Keep a drone's plug-in spray tank down in flight. The tank drops in from above and must lock by itself; a thumb, with 40 N at most, frees it.

The datum lies midway between two M3 threads, 18 mm apart, on the front face of a frame beam. The beam and the deck on it back the part up to 6.7 mm above the datum; higher up there is 17 mm free behind, and 50 mm from 42 mm up. Only a screw's head on the deck, 16 mm to one side of the datum, comes nearer: it starts 3.2 mm behind the beam's face and ends 9.5 mm above the datum. The tank's back has an upright channel, 50 mm wide, whose floor is 4 mm in front of the beam's face. In it stands a rib, 18 mm wide, which reaches to 7 mm behind that face and ends on top in a ledge, 75.6 mm above the datum. The ledge's height varies by 0.9 mm.

In a sudden drop the full tank pulls upward with 170 N. Fertiliser runs down here. 600 a year.

A flat spring can be hook, hinge and thumb tab in one piece, with nothing to seize. It is 1 mm stainless 301, cut by laser and bent once, so it needs no tool of its own.

The strip is 42 mm wide, which fits the channel. The tank's rib stands in a 24 mm window, and the bar across its top, 8 mm high, lies over the ledge. The window ends at 78 mm, 2.4 mm above the ledge, so a tank that sits 0.9 mm high still locks.

Above the bar a 26 mm tab leans back by 28 degrees. The rib's foot lands on this slope and pushes the strip aside by itself.

To free the rib, the bar moves back 8 mm. Two legs of 9 x 1 mm, free over 75 mm, need about 16 N for that and reach some 410 MPa, which hard-rolled 301 bears. The tank's 170 N pulls along the legs at 9 MPa, so it cannot spring them open.

The model, in CadQuery:

```python
"""Tank latch. The tank's rib rides down the leaning thumb tab and pushes the strip aside.

The origin is on the strip's front face, 1 mm in front of the datum; y is up, and z points back to the beam."""

from math import cos, radians, sin, tan
import cadquery as cq

SIDES = (1, -1)
CLEAR = {3: 3.4, 4: 4.5, 5: 5.5}
LATCH_W, LATCH_T, LATCH_WINDOW, LATCH_REACH, LATCH_TAIL, LATCH_BAR = 42, 1, 24, 78, 5.5, 8
LATCH_SCREW_X = 9
LATCH_TAB = 26
LATCH_LEAN = 28

LATCH_SCREWS = [(s * LATCH_SCREW_X, 0) for s in SIDES]
LATCH_KNEE, LATCH_BEND = LATCH_REACH + LATCH_BAR, 4 * LATCH_T

t, lean = LATCH_T, radians(LATCH_LEAN)
tip_y, tip_z = LATCH_KNEE + LATCH_TAB * cos(lean), LATCH_TAB * sin(lean)
inner_knee = LATCH_KNEE - t * tan(lean / 2)

latch = (
    cq.Workplane("YZ")
    .polyline([(-LATCH_TAIL, 0), (LATCH_KNEE, 0), (tip_y, tip_z), (tip_y - t * sin(lean), tip_z + t * cos(lean)),
               (inner_knee, t), (-LATCH_TAIL, t)])
    .close()
    .extrude(LATCH_W / 2, both=True)
)
latch = latch.edges(cq.selectors.NearestToPointSelector((0, LATCH_KNEE, 0))).fillet(LATCH_BEND + t)
latch = latch.edges(cq.selectors.NearestToPointSelector((0, inner_knee, t))).fillet(LATCH_BEND)
latch = latch.edges().filter(lambda e: abs(e.Length() - t) < 0.001).fillet(4)

window = (
    cq.Workplane("XY")
    .center(0, (7 + LATCH_REACH) / 2)
    .rect(LATCH_WINDOW, LATCH_REACH - 7)
    .extrude(t)
    .edges("|Z")
    .fillet(2)
)
screws = cq.Workplane("XY").pushPoints(LATCH_SCREWS).circle(CLEAR[3] / 2).extrude(t)

result = latch.cut(window).cut(screws)
```
